Please design the servo motor's rear housing: it holds brake, rear bearing and connections. Millimetres; z runs back from the frame joint, x right, y up.

- Frame: bore 124, 5.2 deep, 1.5 O-ring; M5 x 20, 8.8 washers, at (60, 33) and quarter turns.
- Brake: 112 round from z 11; magnet 110 round, seat z 58 outside 94 round, back z 60 within 87 round, bore 55 behind z 51.5 and 49 ahead of it. Three M4 x 10 from outside on bonded seals 7.2 x 1, 103 circle, at 45°, 165°, 285°. 32 N m.
- Bearing sleeve: 46 x 15 from z 52, 0.06 tight, 400 N.
- Encoder base: face z 71, 84 round with four ears, 75 x 1.5 O-ring in its face, spigot 42; M3 on a 63 circle at 30°, 150°, 270°; 3 dowel at (-31.5, 0).
- Top: power receptacle z 17, y 81.5, M3 27 square; lid 45 x 23, z 49, y 72, M3 39 x 17. Plugs rise at z 12 and 46. M4 earth lug.

Sides within 130 square. IP67, 90 °C. 20,000 yearly.

Brake, bearing and encoder must share one axis, so a single A380 casting carries all their seats. One slide in the die forms the terminal box on top.

The bearing's boss reaches forward from the rear wall into the magnet's 55 mm bore, which saves length. The steel sleeve stays tight when hot: aluminium outgrows its 46 mm by about 0.035, against a 0.06 grip.

Behind the joint a 128 round barrel steps down to 117, with fins 3.4 thick at 6 pitch on the smaller part. They reach a radius of 63.3, inside the square. Each row is set off to one side, so that a key reaches the frame screws, and flutes of 5.2 radius clear the washers.

The box has two pockets, one for each plug, with screw bosses in the power pocket's corners. The earth lug gets a 10 mm spot face that is masked from the paint. The brake's screws have spot faces 2.5 deep.

The part in build123d (millimetres):

```python
"""Rear bracket."""

from functools import cache
from math import cos, dist, hypot, radians, sin, tan
from build123d import *

BRACKET_AT = 100
BASE_AT = 171
REAR_END = 207
POWER_AT = 117
LID_AT = 149
STOCK = 0.5  # left on castings where they are machined
BLEND = 0.8  # on the castings' edges and roots
EDGE_BREAK = 0.3  # on the rim of the machined rear face, which a hand meets
FLANGE = 130
BODY_R = 64
RIB_IN, RIB_OUT, RIB_TOP = 27, 38.5, 64.5
TIE = (60, 33)
STATOR_R = 62
REAR_REGISTER_R = STATOR_R
SPIGOT_L, SPIGOT_PLAY, SPIGOT_WALL = 5, 0.02, 2.4
SEAL_GROOVE_DEPTH, SEAL_GROOVE_AT, SEAL_GROOVE_W = 1.2, 1.5, 2  # for an O-ring of 1.5
BARREL_L, FINNED_L, BRACKET_L = 35, 63, BASE_AT - BRACKET_AT
FINNED_R, HUB_R = 58.5, 42.6
LUG_L, TIE_LUG_L, SIDE_PAD = 3.5, 9, 47
FIN_FIRST, FIN_PITCH, FIN_COUNT, FIN_T, FIN_R = -36, 6, 11, 3.4, 63.3
FLUTE_R = 5.2  # room for each frame screw's washer and key
ARC_IN, ARC_OUT, ARC_H, ARC_SPAN, ARC_FIRST = 52, 57, 6, 24, 105
BOX_W, BOX_L, BOX_TOP, BOX_DRAFT = 45, 62, 72, 0.8
BOSS, BOSS_TOP = 34, 81.5
POWER_PITCH = 27
POWER_Z, LID_Z = POWER_AT - BRACKET_AT, LID_AT - BRACKET_AT
POWER_POCKET, SCREW_BOSS_R, WINDOW_END = 30.5, 2.8, 19.5
EARTH_PAD = 64
EARTH_Z = 26
EARTH_SPOT_D = 10
EARTH_THREAD = 8
LID_POCKET, LID_FLOOR, BRAKE_WINDOW, BRAKE_PLUG_Z = (33, 19), 59, (9, 11), 46
WALL_CORE = (15, 36.5)
LID_PITCH = (39, 17)
EAR_IN = 13.5
EAR_OUT = 27.5
EAR_TOP = 44.5
BRAKE_SCREW_R, BRAKE_SCREW_FIRST, SPOT_D, SPOT_DEPTH = 51.5, 45, 9, 2.5
BASE_SCREW_R, BASE_SCREW_FIRST, DOWEL = 31.5, 30, (-31.5, 0)
BOX_THREAD = 7.5
BASE_THREAD = 8
REAR_BEARING = (20, 42, 12)
REAR_SEAT_R = REAR_BEARING[1] / 2 + 0.01
REAR_SLEEVE_R, REAR_SLEEVE_GRIP, REAR_SLEEVE_L, REAR_SLEEVE_AT = 23, 0.06, 15, 152
BRAKE_R, BRAKE_FACE, BRAKE_L, BRAKE_BACK, BRAKE_BACK_R = 55, 130, 28, 2, 43.5  # the back is thicker behind the coil
BRAKE_SEAT_IN = 47  # the back slopes down to its seat, and leaves the bracket a wall at the screws' spot faces
BRAKE_PILOT_R = BRAKE_R + 0.15
BRAKE_BORE_R = 27.5
BRAKE_SEAT = BRAKE_FACE + BRAKE_L - BRACKET_AT
THREAD = {2.5: (0.45, 2.9), 3: (0.5, 3.4), 4: (0.7, 4.5), 5: (0.8, 5.5)}
BASED, HUNG = (Align.CENTER, Align.CENTER, Align.MIN), (Align.CENTER, Align.CENTER, Align.MAX)


def turned_by(point, angle):
    a = radians(angle)
    return point[0] * cos(a) - point[1] * sin(a), point[0] * sin(a) + point[1] * cos(a), *point[2:]


def around(point, count, first=0):
    return [turned_by(point, first + 360 * k / count) for k in range(count)]


def corners(x, y, width, length):
    return [(x + i * width / 2, y + j * length / 2) for i, j in ((-1, -1), (1, -1), (1, 1), (-1, 1))]


TIES = around(TIE, 4)
BRAKE_SCREWS = around((BRAKE_SCREW_R, 0), 3, BRAKE_SCREW_FIRST)
BASE_SCREWS = around((BASE_SCREW_R, 0), 3, BASE_SCREW_FIRST)
POWER_SCREWS = corners(0, POWER_Z, POWER_PITCH, POWER_PITCH)
LID_SCREWS = corners(0, LID_Z, *LID_PITCH)


def outline(points, plane=Plane.XY):
    """A closed sketch through corners (x, y) or (x, y, radius)."""
    clockwise = sum(a[0] * b[1] - a[1] * b[0] for a, b in zip(points, [*points[1:], points[0]])) < 0
    with BuildSketch() as sketch:
        Polygon(*[p[:2] for p in points][::-1 if clockwise else 1], align=None)
        for radius in sorted({p[2] for p in points if len(p) == 3}):
            rounded = [p[:2] for p in points if p[2:] == (radius,)]
            fillet([v for v in sketch.vertices() if any(dist((v.X, v.Y), p) < 1e-6 for p in rounded)], radius)
    return plane * sketch.sketch


def section(*points):
    """A section (r, z) to revolve about z."""
    return outline(points, Plane.XZ)


def level(y, x=0, z=0):
    """A plane at height y that looks up."""
    return Plane((x, y, z), x_dir=(1, 0, 0), z_dir=(0, 1, 0))


def drill_depth(size, depth):
    return depth + 2 * THREAD[size][0]


@cache
def tapped(size, depth):
    """What drill and tap take out of a blind hole, down from z = 0."""
    core, floor = (size - THREAD[size][0]) / 2, drill_depth(size, depth)
    with BuildPart() as hole:
        revolve(section((0, 0), (size / 2, 0), (size / 2, -depth), (core, -depth), (core, -floor),
                        (0, -floor - core * tan(radians(20)))), Axis.Z)
    return hole.part


def lugs(sides, z):
    """Lugs in line with the frame's ribs: side 1 takes the screws, side -1 is plain."""
    with BuildSketch(Plane.XY.offset(z)) as sketch:
        for side in sides:
            with PolarLocations(0, 4):
                add(outline([(48, side * RIB_IN), (RIB_TOP + 0.2, side * RIB_IN, 0.8),
                             (RIB_TOP + 0.2, side * RIB_OUT, 0.8), (48, side * RIB_OUT)]))
    return sketch.sketch


def eared(radius, z=0, grow=0.0):
    """The round outline with four ears that the hub shares with the encoder base."""
    with BuildSketch(Plane.XY.offset(z)) as sketch:
        Circle(radius + grow)
        with PolarLocations(0, 4):
            add(outline([(EAR_IN - 8 - grow, EAR_TOP - 6), (EAR_IN - grow, EAR_TOP + grow, 2),
                         (EAR_OUT + grow, EAR_TOP + grow, 3), (EAR_OUT + grow, 28)]))
    return sketch.sketch


def rounded(sketch, height, taper):
    """A pad with draft, and a radius round its top."""
    with BuildPart() as pad:
        extrude(sketch, amount=height, dir=(0, 0, 1), taper=taper)
        fillet(pad.edges().group_by(Axis.Z)[-1], 0.5)
    return pad.part


def roots(builder, above, below=REAR_END):
    """The edges along which the last feature meets the rest, between two heights."""
    return [edge for edge in builder.edges(Select.NEW) if above < edge.center().Z < below]


def face_at(part, z):
    """The largest flat face at a height."""
    return part.faces().filter_by(Plane.XY).filter_by_position(Axis.Z, z - 0.01, z + 0.01).sort_by(SortBy.AREA)[-1]


def spigot_cut(register_r, face, way):
    """What the lathe takes from a frame joint: the face, and the spigot with its groove and lead-in."""
    r, root = register_r - SPIGOT_PLAY, register_r - SEAL_GROOVE_DEPTH
    steps = [(85, 0), (r, 0), (r, SEAL_GROOVE_AT), (root, SEAL_GROOVE_AT), (root, SEAL_GROOVE_AT + SEAL_GROOVE_W),
             (r, SEAL_GROOVE_AT + SEAL_GROOVE_W), (r, SPIGOT_L - 0.5), (r - 0.5, SPIGOT_L), (50, SPIGOT_L), (50, SPIGOT_L + 2), (85, SPIGOT_L + 2)]
    return section(*[(r, face + way * z) for r, z in steps])


def bracket_room():
    """The inside of the rear bracket as cast: room for the brake, round the rear bearing's boss"""
    front, rear, seat, room_r = -SPIGOT_L - STOCK, BRACKET_L + STOCK, BRAKE_SEAT - STOCK, REAR_REGISTER_R - SPIGOT_WALL
    boss_at, shoulder, back = REAR_SLEEVE_AT - BRACKET_AT, REAR_SLEEVE_AT + REAR_SLEEVE_L - BRACKET_AT, BRAKE_SEAT + BRAKE_BACK + 0.3
    with BuildPart() as room:
        revolve(section((0, front), (room_r, front), (BRAKE_R + 2.7, BARREL_L - 7, 2), (BRAKE_R + 0.9, BARREL_L - 4, 2),
                        (BRAKE_R + 0.3, seat - 5), (BRAKE_R - 0.3, seat - 4), (BRAKE_R - 0.5, seat), (BRAKE_SEAT_IN + 1.5, seat),
                        (BRAKE_BACK_R + 0.2, back, 0.6), (39.5, back, 1), (39, BRACKET_L - 4, 1.5), (BRAKE_BORE_R - 0.2, BRACKET_L - 4, 1.5),
                        (BRAKE_BORE_R - 0.7, boss_at, 0.6), (REAR_SLEEVE_R - 0.3, boss_at), (REAR_SLEEVE_R - 0.7, shoulder - STOCK),
                        (REAR_SEAT_R - 0.4, shoulder - STOCK), (REAR_SEAT_R - 0.6, rear), (0, rear)), Axis.Z)
        # Bosses for the encoder base's screws and dowel run into the bearing's boss
        with BuildSketch(Plane.XY.offset(back + 8.2)):
            for place in [*BASE_SCREWS, DOWEL]:
                SlotCenterPoint(Vector(place) * 0.95, place, 7.6)
        extrude(amount=-8, taper=3, mode=Mode.SUBTRACT)
    return room.part


def opening(size, pitch):
    """A pocket's mouth, with a boss left in each corner for a screw."""
    (x, y), (u, v) = [s / 2 for s in size], [p / 2 - SCREW_BOSS_R for p in pitch]
    quarter = [(x, v, 1.5), (u, v, 2), (u, y, 1.5)]
    return outline([(i * a, j * b, r) for i, j in ((1, 1), (-1, 1), (-1, -1), (1, -1)) for a, b, r in quarter[::i * j]])


def bracket_pockets():
    """The two wiring pockets, with their ways into the motor"""
    with BuildPart() as pockets:
        extrude(level(BOSS_TOP, z=POWER_Z) * opening((POWER_POCKET, POWER_POCKET), (POWER_PITCH, POWER_PITCH)), amount=50 - BOSS_TOP, taper=1.7)
        extrude(outline([(-6.5, WINDOW_END + 1), (6.5, WINDOW_END + 1), (6.5, BARREL_L), (-6.5, BARREL_L)], Plane.XZ.offset(-50)),
                amount=EARTH_PAD + STOCK - 50, dir=(0, 1, 0), taper=4, mode=Mode.SUBTRACT)
        with BuildSketch(level(BOX_TOP, z=LID_Z)):
            RectangleRounded(*LID_POCKET, 2)
        extrude(amount=LID_FLOOR - BOX_TOP, taper=2.7)
        with BuildSketch(level(LID_FLOOR, z=BRAKE_PLUG_Z)):
            RectangleRounded(*BRAKE_WINDOW, 1.5)
        extrude(amount=50 - LID_FLOOR, taper=4)
        # The wall between them is cored out at both ends
        with BuildSketch(level(BOX_TOP, z=WALL_CORE[1])):
            with GridLocations(2 * WALL_CORE[0], 0, 2, 1):
                RectangleRounded(12, 2.8, 1)
        extrude(amount=LID_FLOOR + 1.5 - BOX_TOP, taper=2.5)
    return pockets.part


@cache
def arc_pad():
    with BuildPart() as pad:
        revolve(section((ARC_IN, 0), (ARC_OUT, 0), (ARC_OUT - 0.4, ARC_H, 0.8), (ARC_IN + 0.4, ARC_H, 0.8)), Axis.Z)
        extrude(outline([(0, 0), turned_by((FLANGE, 0), -ARC_SPAN / 2), turned_by((FLANGE, 0), ARC_SPAN / 2)]), amount=ARC_H + 1, taper=4,
                mode=Mode.INTERSECT)
    return pad.part


def fins():
    """Set off to one side, so that a key reaches each frame screw; the terminal box takes the place of nine."""
    offsets = [FIN_FIRST + k * FIN_PITCH for k in range(FIN_COUNT)]
    with BuildPart() as row:
        with BuildSketch(Plane.XY.offset(BARREL_L - 2)):
            with Locations(*[(54, o) for o in offsets]):
                Rectangle(24, FIN_T)
        extrude(amount=FINNED_L - BARREL_L + 2, taper=0.9)
        revolve(section((FINNED_R - 2, BARREL_L - 2), (FIN_R, BARREL_L - 2), (FIN_R - 0.5, FINNED_L - 0.3, 1.5),
                        (FINNED_R - 2, FINNED_L - 0.3)), Axis.Z, mode=Mode.INTERSECT)
        fillet([edge for edge in row.edges() if edge.length > 10 and hypot(edge.center().X, edge.center().Y) > FIN_R - 1], 0.6)
    return [Rot(0, 0, 90 * side) * fin for side in range(4) for fin in row.solids() if side != 1 or abs(fin.center().Y) > BOX_W / 2 + FIN_T]


def side_pads(z):
    with BuildSketch(Plane.XY.offset(z)) as pads:
        with PolarLocations(RIB_TOP - 4, 3, start_angle=180, angular_range=270):
            RectangleRounded(8.4, SIDE_PAD, 0.8)
    return pads.sketch


def bracket_casting():
    front, rear, half = -SPIGOT_L - STOCK, BRACKET_L + STOCK, BOX_W / 2
    with BuildPart() as casting:
        revolve(section((0, front), (REAR_REGISTER_R + 0.4, front), (REAR_REGISTER_R + 0.6, -STOCK), (BODY_R + 0.1, -STOCK),
                        (BODY_R - 0.3, BARREL_L, 1), (FINNED_R + 0.4, BARREL_L, 1), (FINNED_R, FINNED_L, 1),
                        (HUB_R + 0.3, FINNED_L, 1), (HUB_R, rear), (0, rear)), Axis.Z)
        # Terminal box and power boss
        extrude(outline([(-half - BOX_DRAFT, -STOCK), (half + BOX_DRAFT, -STOCK), (half, BOX_L, 2.5), (-half, BOX_L, 2.5)], Plane.XZ.offset(-50)),
                amount=BOX_TOP - 50, dir=(0, 1, 0))
        fillet(roots(casting, 0), BLEND)
        with BuildSketch(level(BOX_TOP, z=POWER_Z + 0.3)):
            RectangleRounded(BOSS + 0.6, BOSS + 0.4, 3)
        extrude(amount=BOSS_TOP - BOX_TOP, taper=1.6)
        fillet(casting.faces().filter_by(Axis.Y).sort_by(Axis.Y)[-2].inner_wires()[0].edges(), 0.5)
        for side, length in ((1, TIE_LUG_L), (-1, LUG_L)):
            add(rounded(lugs((side,), -STOCK), length + STOCK, 1.5))
            fillet(roots(casting, 0), BLEND)
        add(rounded(side_pads(-STOCK), LUG_L + STOCK, 2))
        with Locations(*[(x, y, TIE_LUG_L) for x, y in TIES]):
            Cone(FLUTE_R, FLUTE_R + 0.4, BARREL_L - TIE_LUG_L + 1, align=BASED, mode=Mode.SUBTRACT)
        extrude(eared(HUB_R - 1, FINNED_L, 0.25), amount=rear - FINNED_L, taper=1.6)
        with Locations((0, 0, FINNED_L)):
            with PolarLocations(0, 3, start_angle=ARC_FIRST):
                add(arc_pad())
        # The ears are cored out under the encoder base
        with BuildSketch(Plane.XY.offset(rear)):
            with PolarLocations(0, 4):
                add(outline([(13, 40.6, 1), (25.3, 34, 1), (25.3, 42.3, 1), (14.5, 42.3, 0.6)]))
        extrude(amount=-6, taper=4, mode=Mode.SUBTRACT)
        with Locations(*[(x, y, -STOCK) for x, y in TIES]):
            Cone(2.1, 2.5, TIE_LUG_L + STOCK, align=BASED, mode=Mode.SUBTRACT)
        add([bracket_room(), bracket_pockets()], mode=Mode.SUBTRACT)
        add(fins())
    return casting.part


bore_r, boss_at = REAR_SLEEVE_R - REAR_SLEEVE_GRIP / 2, REAR_SLEEVE_AT - BRACKET_AT
with BuildPart() as bracket:
    add(bracket_casting())
    revolve(spigot_cut(REAR_REGISTER_R, 0, -1), Axis.Z, mode=Mode.SUBTRACT)
    # The brake's pilot and seat
    revolve(section((46, BRAKE_SEAT - 7), (BRAKE_PILOT_R, BRAKE_SEAT - 7), (BRAKE_PILOT_R, BRAKE_SEAT), (46, BRAKE_SEAT)),
            Axis.Z, mode=Mode.SUBTRACT)
    # The sleeve's seat and shoulder, and the encoder base's register
    revolve(section((0, boss_at), (bore_r + 0.4, boss_at), (bore_r, boss_at + 0.4), (bore_r, boss_at + REAR_SLEEVE_L),
                    (REAR_SEAT_R, boss_at + REAR_SLEEVE_L), (REAR_SEAT_R, BRACKET_L - 0.5), (REAR_SEAT_R + 0.5, BRACKET_L), (56, BRACKET_L),
                    (56, BRACKET_L + 2), (0, BRACKET_L + 2)), Axis.Z, mode=Mode.SUBTRACT)
    with Locations(*[(x, y, TIE_LUG_L) for x, y in TIES]):
        Hole(THREAD[5][1] / 2, TIE_LUG_L)
    with Locations(*[(x, y, FINNED_L) for x, y in BRAKE_SCREWS]):
        CounterBoreHole(THREAD[4][1] / 2, SPOT_D / 2, SPOT_DEPTH, 7)
    with Locations(*[(x, y, BRACKET_L) for x, y in BASE_SCREWS]):
        add(tapped(3, BASE_THREAD), mode=Mode.SUBTRACT)
    with Locations((*DOWEL, BRACKET_L)):
        Hole(1.5, 12)
    with Locations(*[level(BOSS_TOP, x, z) for x, z in POWER_SCREWS], *[level(BOX_TOP, x, z) for x, z in LID_SCREWS]):
        add(tapped(3, BOX_THREAD), mode=Mode.SUBTRACT)
    with Locations(level(EARTH_PAD, z=EARTH_Z)):
        Cylinder(EARTH_SPOT_D / 2, 2 * STOCK, align=BASED, mode=Mode.SUBTRACT)
        Cylinder(2, EARTH_THREAD, align=HUNG, mode=Mode.SUBTRACT)
    chamfer(face_at(bracket, BRACKET_L).outer_wire().edges(), EDGE_BREAK)

result = bracket.part
```
